A robot's turning joint needs a fixed outer shell that holds its main bearing and carries the arm's round skin up to the moving shoulder. Heights count from the top of the drive's flange, which is 228 mm across with sixteen M6 on a 214 mm circle. A spigot on that flange, 180 mm across and 34 high, carries the bearing's outer ring: 180 mm outside, 25 wide, up to 0.1 under. Above it goes a shaft seal, 160 mm outside, from 60 to 72 mm. The shoulder, 200 mm across, starts at 73. A rubber ring, 184 by 200 and 5 thick, closes that gap from 68 mm. A trim collar with a 202 mm opening ends at 30 mm. Tilt reaches 1600 N m, in a splash-proof arm; 300 a year.

The bearing must be clamped whatever its exact width. Spigot and ring stack to 59.0 mm, so I bore the housing 58.8 mm deep. The screws then close on the ring before the flanges meet, with 0.1 mm left even for the narrowest ring. That leaves a slot of 0.1 to 0.2 mm open between the flanges, through which splash water from the collar's gap could creep to the bearing. So I chamfer the bore's mouth by 2.6 mm, as the seat of a 175 x 2 mm O-ring in NBR, which is stretched round the spigot's foot before the housing goes on. With the slot, the seat's two sides measure 2.7 to 2.8 mm, and squeeze the cord by nearly a fifth. A bead of sealant could set before the screws are tight, and hold the housing off the ring.

The outside is 200 mm, to match the shoulder and pass the collar with 1 mm all round. Over the 180 mm bore that leaves a 10 mm wall, and 1600 N m gives about 6 MPa in it. The flange is 7.8 mm thick, and its worst screw sees 4 x 1600 / (16 x 0.214) = 1.9 kN.

I turn it from hollow 6061 bar, with the seats of bearing and seal in one chucking so that the seal runs true to the rollers. A 4 mm rebate at the top takes the rubber ring. The outside is painted like the rest of the arm.

The model, in OpenSCAD:

```openscad
// Bearing housing size 40. z = 0 lies 68 mm above the top of the drive's flange.

$fn = 96;
turned_fn = 360;
eps = 0.01;

SEAM = 1;
SEAM_RING_T = 5;
COLUMN_R = 100;
LEAD_IN = 0.6;

// the drive's sizes that shape this housing; joint_z is the top of the drive's flange
od = 228;
flange = 8;
pcd = 214;
joint_z = -68;
head_z = -60;
lip = 4;
race_d = 180;
race_top = -9;
seal_d = 160;
seam_in = 92;
seam_r = COLUMN_R;

CUP_SCREWS = 16;
NIP = 0.2;  // more than a bearing's ring may lack in width, so that the screws always clamp it
O_RING_CHAMFER = 2.6;  // seats an O-ring 175 x 2 round the spigot's foot, which seals the slot that the nip leaves
CLEAR = 6.6;  // M6

bore = race_d / 2;
seal = seal_d / 2;
step_z = lip + SEAM - SEAM_RING_T;
face = joint_z + NIP;

function xy(p) = [p[0], p[1]];
function toward(p, q, distance) = p + distance * (q - p) / norm(q - p);

// A solid of revolution about z; a third number in a corner [radius, z] breaks it.
module turned(outline) {
    n = len(outline);
    rotate_extrude($fn = turned_fn)
        polygon([
            for (i = [0 : n - 1])
                let (
                    p = xy(outline[i]),
                    before = xy(outline[(i + n - 1) % n]),
                    after = xy(outline[(i + 1) % n]),
                    size = outline[i][2]
                )
                each len(outline[i]) == 3
                    ? [toward(p, before, size), toward(p, after, size)]
                    : [p]
        ]);
}

module bearing_housing_blank() {
    turned([
        [seal, lip, 0.8],
        [seam_in, lip, LEAD_IN],
        [seam_in, step_z],
        [seam_r, step_z],
        // its flange lies under the trim collar
        [seam_r, head_z],
        [od / 2, head_z, 0.6],
        [od / 2, face, 0.3],
        [bore, face, O_RING_CHAMFER],
        [bore, race_top],
        [seal, race_top]
    ]);
}

// The screw holes straddle x.
module bearing_housing_holes() {
    for (k = [0 : CUP_SCREWS - 1])
        rotate([0, 0, (k + 0.5) * 360 / CUP_SCREWS])
            translate([pcd / 2, 0, face - eps])
                cylinder(d = CLEAR, h = flange + 1 + eps);
}

// Carries on the link's skin up to the seam, and holds the crossed roller bearing's outer ring and its seal.
module bearing_housing() {
    difference() {
        bearing_housing_blank();
        bearing_housing_holes();
    }
}

bearing_housing();
```
